A generator's cup, 89 mm across, carries an 84 mm cooling fan at 7,200 rpm, clockwise from above, and its air must be led to a duct 80 mm wide inside that starts 60 mm aft of the shaft with its top 18 mm up. Heights count from the flat base plate: the cup spans 5 to 31 mm, the fan 31 to 45 mm. The base has M3 screws coming up at (−55, −26), (45, −26), (−55, 32) and (45, 32) from the shaft, y aft; a finger grille above takes three M3 at 47.5 mm radius; a 6 mm sensor faces the cup from −x, 12 mm up. A fuel tank stands at y = −58, heat soak reaches about 110 °C, the load is the grille and vibration, and 150 a year pay for no mould.

With no mould to pay for casting, I mill the shroud from a 6061 block: the hollow and outline from below, then lid, posts and the aft wall over the snout from above. Walls and lid are 1.5 mm.

The bore is 108 mm and sits off the shaft by 5 mm to −x and 3 mm aft. Its gap to the cup is 3.7 mm at the tightest point and about 15 mm opposite, so the passage widens in the direction of rotation toward the duct. Low down, a snout 80 mm wide inside runs aft to meet the duct.

The lid lies 1 mm above the fan to limit leakage back over the vanes, and has a 66 mm eye. Six posts lift the grille 6.5 mm clear of it so that air also enters from the side; three of them are tapped.

Four lugs take the base screws in blind M3 threads, and a 6.3 mm hole through the wall takes the sensor, which is glued in.

The model, in build123d:

```python
"""Fan shroud. The shaft is at x = y = 0, and the base plate's top face at z = 34."""

import math
from build123d import *

BLIND = {3: 8, 4: 7.5}  # depth of blind threads
CASE_TOP = 30
GEN_BASE_T = 4
SHROUD_AT, SHROUD_BORE, SHROUD_WALL = (-5, 3), 108, 1.5  # off centre, so that the fan's room widens clockwise toward the snout
SHROUD_D = SHROUD_BORE + 2 * SHROUD_WALL
SHROUD_RIM, SHROUD_EYE, SHROUD_SCREWS, SHROUD_BLEND_R, SNOUT_Y = 81.5, 66, (100, 58), 8.5, 60
POST_R = 47.5
POST_D = 7.5
POST_TOP = 88
PICKUP_Z = 46
PICKUP_HOLE_D = 6.3
PICKUP_X = SHROUD_AT[0] - SHROUD_D / 2
DUCT_W = 80
COWL_TOP = 52
UP = (Align.CENTER, Align.CENTER, Align.MIN)


def polar(r, angle):
    return r * math.cos(math.radians(angle)), r * math.sin(math.radians(angle))


def grid(dx, dy):
    return [(x * dx / 2, y * dy / 2) for x in (1, -1) for y in (1, -1)]


def ring_of(r, count, start=0):
    return [polar(r, start + k * 360 / count) for k in range(count)]


FLIP = Rot(180, 0, 0)
SHROUD_FOOT, POST_SPOTS = CASE_TOP + GEN_BASE_T, ring_of(POST_R, 6, 30)
SHROUD_SCREW_SPOTS = [(SHROUD_AT[0] + x, SHROUD_AT[1] + y) for x, y in grid(*SHROUD_SCREWS)]
GRILLE_SCREW_SPOTS = POST_SPOTS[::2]


def from_above(spots, z):
    return [Pos(x, y, z) for x, y in spots]


def from_below(spots, z):
    return [Pos(x, y, z) * FLIP for x, y in spots]


def circles(spots, d):
    with BuildSketch(mode=Mode.PRIVATE) as sketch:
        with Locations(*spots):
            Circle(d / 2)
    return sketch.sketch


def shroud_outline(snout=False):
    """The shroud's wall with its four lugs; low down, the snout reaches aft."""
    with BuildSketch(mode=Mode.PRIVATE) as sketch:
        add(circles([SHROUD_AT], SHROUD_D))
        add(circles(SHROUD_SCREW_SPOTS, POST_D))
        if snout:
            Rectangle(DUCT_W + 2 * SHROUD_WALL, SNOUT_Y, align=(Align.CENTER, Align.MIN))
        offset(amount=SHROUD_BLEND_R, kind=Kind.INTERSECTION)
        offset(amount=-SHROUD_BLEND_R)
    return sketch.sketch


with BuildPart() as shroud:
    extrude(Plane.XY.offset(SHROUD_FOOT) * shroud_outline(snout=True), COWL_TOP - SHROUD_FOOT)
    extrude(Plane.XY.offset(COWL_TOP) * shroud_outline(), SHROUD_RIM - COWL_TOP)
    extrude(Plane.XY.offset(SHROUD_RIM) * circles(POST_SPOTS, POST_D), POST_TOP - SHROUD_RIM)
    with Locations((*SHROUD_AT, SHROUD_FOOT)):
        Cylinder(SHROUD_BORE / 2, SHROUD_RIM - SHROUD_WALL - SHROUD_FOOT, align=UP, mode=Mode.SUBTRACT)
    with Locations((0, 0, SHROUD_FOOT)):
        Box(DUCT_W, SNOUT_Y, COWL_TOP - SHROUD_WALL - SHROUD_FOOT, align=(Align.CENTER, Align.MIN, Align.MIN), mode=Mode.SUBTRACT)
    Hole(SHROUD_EYE / 2)
    with Locations(*from_above(GRILLE_SCREW_SPOTS, POST_TOP)):
        Hole(1.5, POST_TOP - SHROUD_RIM + SHROUD_WALL)
    with Locations(*from_below(SHROUD_SCREW_SPOTS, SHROUD_FOOT)):
        Hole(1.5, BLIND[3])
    with Locations(Pos(PICKUP_X, 0, PICKUP_Z) * Rot(0, -90, 0)):
        Hole(PICKUP_HOLE_D / 2, 8)

result = shroud.part
```
